The back of this wooden chest closes the box and carries the lid's hinges. Heights are from the top of the base, x from the middle of the width.

- The lid's underside is at 480 mm, resting on the other three walls.
- Three hinges, 60 mm long, are centred at x −310, 0 and 310. Their pins lie 4.5 mm behind the wall's outer face, at height 475.5. One 2 mm leaf runs forward under the lid, over the wall. The other hangs down the wall's outside, with three holes for 4 x 18 mm screws, 21 mm apart, at height 455.5.
- A push on the open lid presses the pins down with up to 360 N in all.
- End walls, 20 mm thick and centred at x ±417.5, meet the inner face. Their 8 mm dowels stand out 13 mm at heights 48, 176, 304 and 432.
- 4 mm screws rise 24 mm from the base at x ±80 and ±240.
- With the lid shut, air must enter; 1,300 mm² is wanted.
- A sitter's weight on the lid must find support here too.

The height serves both support and air. At 478 mm the wall ends 2 mm below the lid, so the three upper leaves lie on its rim and carry the lid's back edge. Between them a straight rim would leave a gap of (815 − 180) x 2 = 1,270 mm². That misses the wish by 30 mm². A lower wall would leave the leaves hanging, so the rim dips between them instead. Two dips, 100 mm long and 2 mm deep, are centred at x ±155 and meet the wish: 1,270 + 2 x 100 x 2 = 1,670 mm².

The panel is edge-glued pine, 855 mm wide and 20 mm thick, with level grain. It covers the ends of the end walls. Nine hinge pilots, 2.6 mm wide and 16 mm deep, enter from outside and stop 4 mm short of the inner face. Their screws work in shear: 360 / 9 = 40 N each.

Dowel bores 14 mm deep and the outline, dips included, are routed from inside, the hinge pilots and outer eased edges from outside. The cutter rounds the dips' lower corners, which the air can spare, and their edges are sanded. A jig guides the 26 mm deep pilots in the lower edge.

The model, in CadQuery:

```python
"""Back wall."""

import cadquery as cq

PANEL = 20
BOX_W = 855
WALL_H = 480
EASE_R = 2
FOOT_H = 30
PAD_T = 2
DOWEL_D = 8
DOWEL_IN_FACE = 13
DOWEL_PITCH = 128
DOWELS = 4
FACE_BORE = DOWEL_IN_FACE + 1
PILOT_D, FACE_PILOT, EDGE_PILOT = 2.6, 16, 26
BASE_PITCH = 160
WALL_SCREWS = 4
LEAF_T = 2
KNUCKLE_R = 4
HINGES, HINGE_PITCH, LEAF_HOLES, LEAF_HOLE_PITCH, LEAF_HOLE_OUT = 3, 310, 3, 21, 20
PIN_OFF = KNUCKLE_R + 0.5  # the leaves are swaged, so that the knuckles clear lid and wall
BACK_H = WALL_H - LEAF_T  # the lid's leaves lie on the back wall; the gap between them airs the box
DIP_L, DIP_DEPTH = 100, 2  # dips in the rim between the leaves widen that gap
BASE_Z = PAD_T + FOOT_H
WALL_Z = BASE_Z + PANEL + WALL_H / 2
BACK_Z = WALL_Z - LEAF_T / 2
LID_Z = WALL_Z + WALL_H / 2  # the lid lies on the front and end walls
END_X = (BOX_W - PANEL) / 2
PIN_Z = LID_Z - PIN_OFF
SIDES = (-1, 1)


def row(count, pitch, middle=0):
    return [middle + (i - (count - 1) / 2) * pitch for i in range(count)]


DOWEL_ZS = row(DOWELS, DOWEL_PITCH)
DOWEL_AT = [(s * END_X, z) for s in SIDES for z in DOWEL_ZS]
BACK_DOWEL_AT = [(x, z + WALL_Z - BACK_Z) for x, z in DOWEL_AT]
WALL_SCREW_XS = row(WALL_SCREWS, BASE_PITCH)
HINGE_XS = row(HINGES, HINGE_PITCH)
DIP_XS = row(HINGES - 1, HINGE_PITCH)
HINGE_SCREW_XS = [x for middle in HINGE_XS for x in row(LEAF_HOLES, LEAF_HOLE_PITCH, middle)]
WALL_LEAF_SCREWS = [(x, PIN_Z - LEAF_HOLE_OUT - BACK_Z) for x in HINGE_SCREW_XS]


def long_wall(outside, height, dowels):
    """The blank of front and back, upright about its middle; outside is the side in y that faces the room."""
    face = ">Y" if outside > 0 else "<Y"
    return (
        cq.Workplane("XY")
        .box(BOX_W, PANEL, height)
        .edges(f"(|X and >Z) or (|Z and {face})")
        .fillet(EASE_R)
        .copyWorkplane(cq.Workplane("XZ").workplane(offset=outside * PANEL / 2))
        .pushPoints(dowels)
        .circle(DOWEL_D / 2)
        .cutBlind(-outside * FACE_BORE)
        .copyWorkplane(cq.Workplane("XY").workplane(offset=-height / 2))
        .pushPoints([(x, 0) for x in WALL_SCREW_XS])
        .circle(PILOT_D / 2)
        .cutBlind(EDGE_PILOT)
    )


result = (
    long_wall(1, BACK_H, BACK_DOWEL_AT)
    .copyWorkplane(cq.Workplane("XZ").workplane(offset=-PANEL / 2))
    .pushPoints(WALL_LEAF_SCREWS)
    .circle(PILOT_D / 2)
    .cutBlind(FACE_PILOT)
    .pushPoints([(x, BACK_H / 2) for x in DIP_XS])
    .rect(DIP_L, 2 * DIP_DEPTH)
    .cutBlind(PANEL)
)
```
